A small indoor robot, ten a year, needs its left upright wall; positions are y rearward, z up from the floor, in mm. Inside, a 37 mm gearmotor (0.8 N m stall, 12 mm boss on the axle at 1, 30, face centre 4.5, 36.1, six M3 threads on a 31 circle, one in line with both centres) must come out downward; 6 mm bar ends meet the wall at (-26, 28.5), (30, 58), (68, 16), (106, 58), and 6.35 square blocks, 13 long (screw 3.25 from one end), run from their M2.5 screws at (-8, 61.3) rearward, (81.5, 61.3) forward, (-15.5, 48.4) up a slope 30° off vertical, (156.8, 17.5) up and (156.8, 57.5) down. Outside, 6.35 square bars end at y 40 and 96, z 12.7 and 59.5; a 36.6 mm motor passes through at (127.5, 36.1), a deck lies at z 64.5, a floor at 9.5, and panels close y 160 and the slope through (-12.7, 59.5).

Thirteen bars and blocks meet this wall, most of them square and held by one screw each, so the wall itself has to stop them turning. I rout it from 3 mm polycarbonate sheet and sink pockets 0.6 mm deep into both faces: blocks and round bar ends inside, square bars outside. That leaves 2.4 mm under each screw.

The cutter leaves 1.5 mm corner radii. Each square pocket is therefore 3.1 mm longer than its bar, and the bar's corners clear them. Across the outside bars the play is only 0.1 mm, which clocks them. The block pockets run out past the plate's edge, and their one long wall, 0.05 mm from the block, does the same.

A 12.3 mm slot, open at the bottom, lets the front motor's boss slide up to the axle. One of the six motor threads falls in that slot, so I use four. At stall each screw carries 0.8 / (4 x 0.0155) = 13 N, little for this sheet. The rear motor passes through a 37.3 mm hole.

The part in build123d (millimetres):

```python
"""Left inner plate. Drawn in the robot's y and z, inner face up. The front motor slides up into its slot; the rear one passes through."""

import math
from build123d import *

M3_CLEAR = 3.3
M25_CLOSE = 2.7
WHEEL_D = 60
AXLE_Z = WHEEL_D / 2
FRONT_AXLE_Y, REAR_AXLE_Y = 1, 131
GEARBOX_D = 37
GEARBOX_OFFSET = 7
GEARBOX_LEAN = 30  # each gearbox leans toward the middle of the chassis
GEARBOX_PCD = 31
GEARBOX_SCREWS = (-120, -60, 60, 120)
GEARBOX_SEAT_D = GEARBOX_D + 0.3
BOSS_SLOT = 12.3
PLATE_T, PLATE_R = 3, 2
CHASSIS_TOP, CHASSIS_BOTTOM = 64.5, 6.5
FLOOR_TOP = CHASSIS_BOTTOM + PLATE_T
NOSE_Y, NOSE_Z, NOSE_R = -30.5, 12, 5
TAIL_Y = 160  # the rear panel stands out beyond the tyres, so that they can't climb a wall
PANEL_Y = -15.3
PANEL_Z = 61
PANEL_LEAN = 30
PANEL_HOLES = (4.5, 28.5)  # down the slope
FLOOR_FRONT_Y = 35
BAR = 6.35  # quarter-inch aluminium bar
BLOCK_L, BLOCK_PITCH = 13, 6.5
POCKET_DEEP, POCKET_PLAY, POCKET_R = 0.6, 0.1, 1.5  # seats in the inner plates that place and clock blocks, spacers and bars
POCKET_OPEN = 2  # how far a block's seat runs out past the plate's edge
BAR_SPIGOT_D = 6
SPACER_YS, SPACER_ZS = (40, 96), (FLOOR_TOP + BAR / 2, 59.5)
CROSS_BARS = ((-26, 28.5), (30, 58), (68, 16), (106, 58))  # y, z
DECK_SCREW_YS = (-1.5, 75)  # front and rear
REAR_PANEL_ZS = (24, 51)
AXLES = ((FRONT_AXLE_Y, 1), (REAR_AXLE_Y, -1))  # y, and the way to the middle of the chassis


def sin(angle):
    return math.sin(math.radians(angle))


def cos(angle):
    return math.cos(math.radians(angle))


def moved(points, by):
    return [(x + by[0], y + by[1]) for x, y in points]


def on_slope(down, inward):
    """y and z of a point so far down the front panel and so far behind its face."""
    return (PANEL_Y - down * sin(PANEL_LEAN) + inward * cos(PANEL_LEAN), PANEL_Z - down * cos(PANEL_LEAN) - inward * sin(PANEL_LEAN))


def gearbox_centre(y, way):
    return (y + way * GEARBOX_OFFSET * sin(GEARBOX_LEAN), AXLE_Z + GEARBOX_OFFSET * cos(GEARBOX_LEAN))


def gearbox_screws(y, way):
    turns = [way * GEARBOX_LEAN + a for a in GEARBOX_SCREWS]
    return moved([(GEARBOX_PCD / 2 * sin(a), GEARBOX_PCD / 2 * cos(a)) for a in turns], gearbox_centre(y, way))


BLOCKS = [
    *[((y - way * BLOCK_PITCH, CHASSIS_TOP - BAR / 2), (way, 0)) for y, way in zip(DECK_SCREW_YS, (1, -1))],
    (on_slope(PANEL_HOLES[0] + BLOCK_PITCH, PLATE_T + BAR / 2), (sin(PANEL_LEAN), cos(PANEL_LEAN))),
    *[((TAIL_Y - BAR / 2, z - way * BLOCK_PITCH), (0, way)) for z, way in zip(REAR_PANEL_ZS, (1, -1))],
]
SPACERS = [(y, z) for y in SPACER_YS for z in SPACER_ZS]
BLOCK_EDGES = ((0, 1), (0, 1), (-cos(PANEL_LEAN), sin(PANEL_LEAN)), (1, 0), (1, 0))  # the way to the plate's edge that each block lies along
BLOCK_POCKET = (BLOCK_L + 2 * POCKET_R + POCKET_PLAY, BAR + POCKET_PLAY + POCKET_OPEN)
BLOCK_POCKETS = [(tuple(a + (w * BLOCK_PITCH + e * POCKET_OPEN) / 2 for a, w, e in zip(at, way, edge)), math.degrees(math.atan2(way[1], way[0]))) for (at, way), edge in zip(BLOCKS, BLOCK_EDGES)]
SPACER_POCKET = (BAR + 2 * POCKET_R + POCKET_PLAY, BAR + POCKET_PLAY)
SPACER_POCKETS = [((y, z), angle) for y in SPACER_YS for z, angle in zip(SPACER_ZS, (90, 0))]
BAR_SEAT_D = BAR_SPIGOT_D + POCKET_PLAY
FRONT_MOTOR_HOLES, REAR_MOTOR_HOLES = (gearbox_screws(*axle) for axle in AXLES)
REAR_GEARBOX_AT = gearbox_centre(*AXLES[1])
INNER_PLATE_HOLES = [*[at for at, _ in BLOCKS], *SPACERS, *CROSS_BARS]

slope_y = lambda z: on_slope(0, PLATE_T)[0] + (z - on_slope(0, PLATE_T)[1]) * sin(PANEL_LEAN) / cos(PANEL_LEAN)
nose_top = CHASSIS_TOP - (slope_y(CHASSIS_TOP) - NOSE_Y) * cos(PANEL_LEAN) / sin(PANEL_LEAN)
with BuildPart() as plate:
    with BuildSketch() as outline:
        Polygon((NOSE_Y, NOSE_Z), (FLOOR_FRONT_Y - 12, NOSE_Z), (FLOOR_FRONT_Y - 2, FLOOR_TOP), (TAIL_Y, FLOOR_TOP), (TAIL_Y, CHASSIS_TOP), (slope_y(CHASSIS_TOP), CHASSIS_TOP), (NOSE_Y, nose_top), align=None)
        fillet(outline.vertices().sort_by_distance((NOSE_Y, NOSE_Z))[0], NOSE_R)
        fillet(outline.vertices().sort_by_distance((FLOOR_FRONT_Y - 12, NOSE_Z))[0], NOSE_R)
        fillet(outline.vertices().group_by(Axis.X)[-1], PLATE_R)
        with Locations((FRONT_AXLE_Y, 0)):
            SlotCenterToCenter(2 * AXLE_Z, BOSS_SLOT, rotation=90, mode=Mode.SUBTRACT)
        fillet(outline.vertices().filter_by(lambda v: v.Y < AXLE_Z / 2 and abs(v.X - FRONT_AXLE_Y) < BOSS_SLOT), PLATE_R)
    extrude(amount=PLATE_T)
    for z, way, size, pockets in ((PLATE_T, -1, BLOCK_POCKET, BLOCK_POCKETS), (0, 1, SPACER_POCKET, SPACER_POCKETS)):
        with BuildSketch(Plane.XY.offset(z)):
            with Locations(*[Location(at, angle) for at, angle in pockets]):
                RectangleRounded(*size, POCKET_R)
        extrude(amount=way * POCKET_DEEP, mode=Mode.SUBTRACT)
    with Locations(*[(*at, PLATE_T) for at in CROSS_BARS]):
        Hole(BAR_SEAT_D / 2, POCKET_DEEP)
    with Locations(REAR_GEARBOX_AT):
        Hole(GEARBOX_SEAT_D / 2)
    with Locations(*FRONT_MOTOR_HOLES):
        Hole(M3_CLEAR / 2)
    with Locations(*INNER_PLATE_HOLES):
        Hole(M25_CLOSE / 2)

result = plate.part
```
